Please design the strip that closes the middle of a machine's base, from a round guard back to the column.

Datum: the guard's axis, x to the rear, z = 0 on the steel below.
- Two supports run along x, from |y| = 67 outward. A steel plate supports the front end.
- M6 threads lie at (400, ±80).
- A guard ring, bore radius 172, lies on top at z = 15. Its M5 screws pass through to threads in the steel at (174, ±56).
- Side covers start at |y| = 92.5. Foam tape 3 mm thick and 12 mm high seals each joint, squeezed by a third, because electrics lie below.
- The column's shroud hides everything behind x = 565. Keep in front of x = 600.

A person may step on it with 1500 N. It stays visible, is mopped, and must be fire-retardant. One per machine, 250 a year.

A flat strip between a support and a guard ring 15 mm apart calls for solid 15 mm sheet. I use ABS V0 in its final colour, so it is routed and needs no paint. Over the 134 mm between the supports, a foot 250 mm long causes about 5 MPa.

The strip is 181 mm wide. That leaves 2 mm a side, which squeezes the 3 mm foam by a third, and the 15 mm edge gives the 12 mm tape its full height. It also laps each support by 23.5 mm. The rear end at x = 590 lies 25 mm under the shroud.

The front is cut to the guard's radius of 172. Two M6 countersunk holes hold the strip down. The guard's screws pass through plain 5.5 mm holes, so they clamp ring and strip together onto the steel.

CAD program (FreeCAD, mm):

```python
"""Rear centre cover."""

import math

import FreeCAD as App
import Part
from FreeCAD import Vector

DECK_T = 15
DECK_HOLE_R = 172
SEAM = 1
SPINE_HALF = 92
REAR_STRIP_END = 590
SEAL_GAP = 2
REAR_ARM_SCREWS = ((490, 113), (400, 80))
GUARD_SCREW = (174, 56)
CLEAR = {3: 3.4, 4: 4.5, 5: 5.5, 6: 6.6, 8: 9, 10: 11, 12: 13.5}
SINK = 2.24  # ISO 10642 head, in screw diameters


def both(x, y):
    return [(x, y), (x, -y)]


def bore(x, y, d, depth):
    """A hole down from the deck's top."""
    return Part.makeCylinder(d / 2, depth, Vector(x, y, DECK_T - depth))


def sunk(x, y, size, depth):
    """A clearance hole with the countersink of an ISO 10642 screw."""
    sink_depth = (SINK - 1) * size / 2
    sink = Part.makeCone(size / 2, SINK * size / 2, sink_depth, Vector(x, y, DECK_T - sink_depth))
    return [bore(x, y, CLEAR[size], depth), sink]


def deck_holes(shape, screws):
    for x, y in screws:
        for tool in sunk(x, y, 6, DECK_T):
            shape = shape.cut(tool)
    return shape


def centre_outline(x1, half):
    """The strip's outline as far as x1, its front cut to the guard's radius."""
    y = half - SEAM / 2
    x = math.sqrt(DECK_HOLE_R**2 - y**2)
    front = Part.Arc(Vector(x, y, 0), Vector(DECK_HOLE_R, 0, 0), Vector(x, -y, 0)).toShape()
    sides = Part.makePolygon([Vector(x, -y, 0), Vector(x1, -y, 0), Vector(x1, y, 0), Vector(x, y, 0)])
    return Part.Face(Part.Wire([front] + sides.Edges))


cover = centre_outline(REAR_STRIP_END, SPINE_HALF + SEAM - SEAL_GAP).extrude(Vector(0, 0, DECK_T))
cover = deck_holes(cover, both(*REAR_ARM_SCREWS[1]))
for x, y in both(*GUARD_SCREW):
    cover = cover.cut(bore(x, y, CLEAR[5], DECK_T))

result = cover
Part.show(result)
```
